- Turns a small gear motor's rotation into the push that closes a robot finger, and must hold the finger when power is off.
- Datum: top face of the upper thrust bearing, z up.
- Bronze nut, M4 × 0.7, tapped 17.2 deep. Its mouth travels from z = 0.4 (open stop) to 10.2 (closed).
- Two thrust ball bearings, 4 × 8 × 3.5, in an 8 mm bore, one for each direction of load. The lower one is set by a threaded ring.
- Motor shaft from below: 3 mm, ending in a tongue 1.5 thick, from z = −8.7 to −5.7. It gives 87 N mm and must carry no thrust.
- Axial load 365 N, mainly downward; 1,080 rpm.
- Greased, friction about 0.1. Dry, indoors.
- 1,200 a year.

Holding without power comes from the thread itself. M4 × 0.7 has a lead angle of 3.6°, against a friction angle of 6.6° at 0.1, so the nut can't drive it back.

Free-cutting stainless 303 turns cleanly and needs no plating. Thread, collar and both journals are cut in one chucking, so the thrust faces run true to the thread.

A collar 7.4 mm across and 1.5 mm thick sits between the bearings and passes load either way. The thread reaches 15.6 mm above the upper bearing. That leaves 5.4 mm in the nut when closed, and stays 2 mm short of the end of its thread when open.

The relief under the thread is the thinnest section, at 3.02 mm: 365 N / 7.2 mm² = 51 MPa. A slot 1.6 mm wide and 3 mm deep takes the motor's tongue with play all round, so no thrust reaches the gearhead.

The model, in CadQuery:

```python
"""Lead screw. Its collar stands on z = 0, between two thrust bearings; the brief's datum, the upper bearing's top face, is at z = 5 here."""

import cadquery as cq

EYE_LEAD_IN = 0.2
DRIVE_SLOT = 1.6
DRIVE_SLOT_DEEP = 3
BEARING_BORE = 4
THRUST_H = 3.5
STUB_L = THRUST_H - 0.2  # a shaft's end in its thrust bearing
PLUNGER_SCREW, PLUNGER_PITCH = 4, 0.7
SCREW_COLLAR_D, SCREW_COLLAR_L, JOURNAL_L, RELIEF_L, SCREW_L = 7.4, 1.5, 2.4, 1.1, 15.6
LEAD_IN = 0.3


def screw_profile(size, pitch, start, relief, top):
    """From the thrust bearing's shoulder up: its journal, a relief and the thread."""
    r, neck, low = size / 2, size / 2 - 0.7 * pitch, start + JOURNAL_L
    return [(r, start), (r, low), (neck, low), (neck, low + relief), (r, low + relief), (r, top - r / 4), (0.75 * r, top), (0, top)]


def stub(end):
    """The chamfered end of a journal."""
    r = BEARING_BORE / 2
    return [(0, end), (r - LEAD_IN, end), (r, end + LEAD_IN)]


SCREW_TOP = SCREW_COLLAR_L + THRUST_H + SCREW_L
SCREW_PROFILE = [*stub(-STUB_L), (BEARING_BORE / 2, 0), (SCREW_COLLAR_D / 2, 0), (SCREW_COLLAR_D / 2, SCREW_COLLAR_L),
    *screw_profile(PLUNGER_SCREW, PLUNGER_PITCH, SCREW_COLLAR_L, RELIEF_L, SCREW_TOP)]


def drive_slot(end):
    """Across a shaft's lower end, for the tongue of its motor."""
    half, mouth = DRIVE_SLOT / 2, DRIVE_SLOT / 2 + EYE_LEAD_IN
    return (
        cq.Workplane("XZ")
        .polyline([(-mouth, end), (mouth, end), (half, end + EYE_LEAD_IN), (half, end + DRIVE_SLOT_DEEP),
            (-half, end + DRIVE_SLOT_DEEP), (-half, end + EYE_LEAD_IN)])
        .close()
        .extrude(BEARING_BORE, both=True)
    )


screw = (
    cq.Workplane("XZ")
    .polyline(SCREW_PROFILE)
    .close()
    .revolve(360, (0, 0), (0, 1))
    .cut(drive_slot(-STUB_L))
)

result = screw
```
